A training drone's electronics sit in an open-topped body. This part closes it against rain and sun. Heights count from the body's flat rim, positions from its centre, with the nose toward +y.

- The rim's outline is 332 × 323 mm. One quarter has corners at (166, 35), (136, 64), (113.3, 126.3) and (52.7, 161.3); the rest mirrors it.
- A foam seal on the rim is 2.1 mm thick when closed.
- Inside it, a locating lip rises 5 mm, set 3.3 to 3.45 mm in from the outline.
- Six M3 threaded posts stand at radius 155 mm, every 60° from +x, with their tops at +9 mm. Their button-head screws have nylon sealing washers, 6 mm across and 0.5 mm thick.
- Leads inside arch up to +10 mm.
- A status lamp in the tail wall, 13 mm below the rim, needs shade. Its lens stands 7 mm out from the wall, which lies 2.3 mm inside the outline there.
- It comes off often for service, and gets knocked when the drone tips over.
- 3,000 a year.

Years of sun decide the material: ASA keeps its colour and toughness outdoors. At 3,000 a year it is injection moulded, in a mould parted at the rim, so walls, screw wells and lamp hood all draw vertically.

The wall is 2.4 mm. A flat lid this wide would drum and flex, so the top is a low dome with a raised spine and two tiers on each flank, whose creases stiffen it. The crown stands 45 mm above the rim, well clear of the leads.

At each screw a boss comes down onto the body's post. The posts therefore set the seal's 2.1 mm, however hard the screws are tightened. The screw heads sit in 6.4 mm wells on 2.5 mm of plastic, each on its sealing washer, since the holes lie inside the foam seal. Inside the skirt, the locating lip has about 0.7 to 0.9 mm of room, enough to drop the canopy on without a fight. A small hood, 30 mm wide, stands 20 mm out over the status lamp. Its edge is 15.3 mm past the lens's face and 15.1 mm above the middle of it, so a 45° sun from behind reaches only the lens's lower half; a lower sun still shines in. A hood 6 mm out would end only 1.3 mm past the face, and all but overhead sun from behind would reach the middle.

The part in build123d (millimetres):

```python
"""Canopy. Heights here count from 26 mm below the body's rim."""

import math
from functools import cache
from build123d import *

ARM_ANGLES = (0, 60, 120, 180, 240, 300)
CLEAR = {3: 3.4, 4: 4.5, 5: 5.5}
SOCKET_R, SOCKET_HALF, NOTCH = 166, 35, (136, 64)
RIM_Z = 26
CANOPY_SCREW_R, CANOPY_BOSS_Z, CANOPY_SEAT_Z = 155, 35, 37.5
SEAL_T = 2.1
CANOPY_WALL, CANOPY_SHOULDER, CANOPY_BEVEL = 2.4, 34.5, (42.5, 28)  # the bevel's rise and set-back
TIER_Z = 36
CANOPY_SPINE = ([(50, -160), (71, -70), (80, -12), (77, 20), (72, 91), (57, 170)], 71, 530, ((-55, 127), (55, 127)), 12)
CANOPY_FLANKS = (
    ([(15, -158), (81, -158), (104, -47), (124, -37), (126, 70), (15, 50)], 65, 620, ((72, 6), (118, 26)), 16),
    ([(15, -20), (123, -20), (124, 22), (118, 135), (15, 170)], 60, 760, ((64, 111), (114, 95)), 15),
)
DOME_Y = 15
CUT, KEEP = Mode.SUBTRACT, Mode.INTERSECT


def polar(r, degrees):
    return r * math.cos(math.radians(degrees)), r * math.sin(math.radians(degrees))


def turn(point, degrees):
    (c, s), (x, y) = polar(1, degrees), point
    return x * c - y * s, x * s + y * c


def both_sides(half):
    """The closed outline that has this right half."""
    return [*half, *[(-x, y) for x, y in reversed(half)]]


def set_back(points, d):
    """An anticlockwise outline with each side moved inward by d."""
    moved = []
    for a, b, c in zip([points[-1], *points], points, [*points[1:], points[0]]):
        u, v = (Vector(b) - Vector(a)).normalized(), (Vector(c) - Vector(b)).normalized()
        k = d / (1 + u.dot(v))
        moved.append((b[0] - k * (u.Y + v.Y), b[1] + k * (u.X + v.X)))
    return moved


def outline(points, plane=Plane.XY, r=0):
    with BuildSketch(plane) as s:
        with BuildLine():
            Polyline(*points, close=True)
        make_face()
        if r:
            fillet(s.vertices(), r)
    return s.sketch


def rounded(w, h, r, plane=Plane.XY, at=(0, 0)):
    with BuildSketch(plane) as s:
        with Locations(at):
            RectangleRounded(w, h, r)
    return s.sketch


def discs(d, plane=Plane.XY, at=((0, 0),)):
    with BuildSketch(plane) as s:
        with Locations(*at):
            Circle(d / 2)
    return s.sketch


def level(z):
    return Plane.XY.offset(z)


def stepped(points, rows, r=0):
    """A solid over an outline, through rows of height and set-back."""
    with BuildPart() as p:
        loft([outline(set_back(points, d), level(z), r) for z, d in rows], ruled=True)
    return p.part


CANOPY_SCREWS = [polar(CANOPY_SCREW_R, a) for a in ARM_ANGLES]
QUARTER = [(SOCKET_R, SOCKET_HALF), NOTCH, turn((SOCKET_R, -SOCKET_HALF), 60), turn((SOCKET_R, SOCKET_HALF), 60)]
PLAN = both_sides([*[(x, -y) for x, y in reversed(QUARTER)], *QUARTER])
TAIL_Y = -QUARTER[-1][1]


def dome(crown, radius, y=DOME_Y):
    with BuildPart() as p:
        with BuildSketch(Plane.YZ):
            with Locations((y, crown - radius)):
                Circle(radius)
                Rectangle(2 * radius, radius, align=(Align.CENTER, Align.MIN), mode=KEEP)
        revolve(axis=Axis((0, y, crown - radius), (0, 1, 0)), revolution_arc=60)
    return p.part.rotate(Axis((0, y, crown - radius), (0, 1, 0)), -30)


def tier(points, crown, radius, crease, fall, wall):
    """A raised part of the canopy: bevelled sides, a domed top, and a facet that falls toward the nose."""
    a, b = [Vector(x, y, crown - radius + math.sqrt(radius ** 2 - x ** 2 - (y - DOME_Y) ** 2)) for x, y in crease]
    with BuildPart() as p:
        add(stepped(points, ((TIER_Z, wall * 1.1), (TIER_Z + 40, wall * 1.1 + 18))))
        add(dome(crown - wall, radius), mode=KEEP)
        add(dome(crown - wall, radius).rotate(Axis(a, a - b), fall), mode=KEEP)
    return p.part


@cache
def canopy_form(wall=0.0):
    """The canopy's outside or, with a wall, the room under it: a low dome with a spine and two tiers on each flank."""
    foot = RIM_Z + SEAL_T
    with BuildPart() as p:
        add(stepped(PLAN, ((foot - bool(wall), wall), (CANOPY_SHOULDER - wall / 2, wall + 0.5), (CANOPY_SHOULDER + CANOPY_BEVEL[0] - wall / 2, wall + CANOPY_BEVEL[1]))))
        with BuildPart(mode=KEEP):
            for flank in CANOPY_FLANKS:
                add(tier(*flank, wall))
            mirror(about=Plane.YZ)
            add(tier(both_sides(CANOPY_SPINE[0]), *CANOPY_SPINE[1:], wall))
            add(dome(52 - wall, 1200, 0))
    return p.part


foot = RIM_Z + SEAL_T
with BuildPart() as p:
    add(canopy_form())
    extrude(rounded(30, 40, 2.5, level(foot), (0, TAIL_Y)), 3, taper=8)  # hood, 20 mm out over the status lamp; its inner half is cut away with the room
    with BuildPart(mode=CUT):
        add(canopy_form(CANOPY_WALL))
        extrude(discs(10, level(CANOPY_BOSS_Z), CANOPY_SCREWS), 10, taper=-2, mode=CUT)
    extrude(discs(6.4, level(CANOPY_SEAT_Z), CANOPY_SCREWS), 12, taper=-3, mode=CUT)
    extrude(discs(CLEAR[3], level(CANOPY_BOSS_Z), CANOPY_SCREWS), 3, mode=CUT)

result = p.part
```
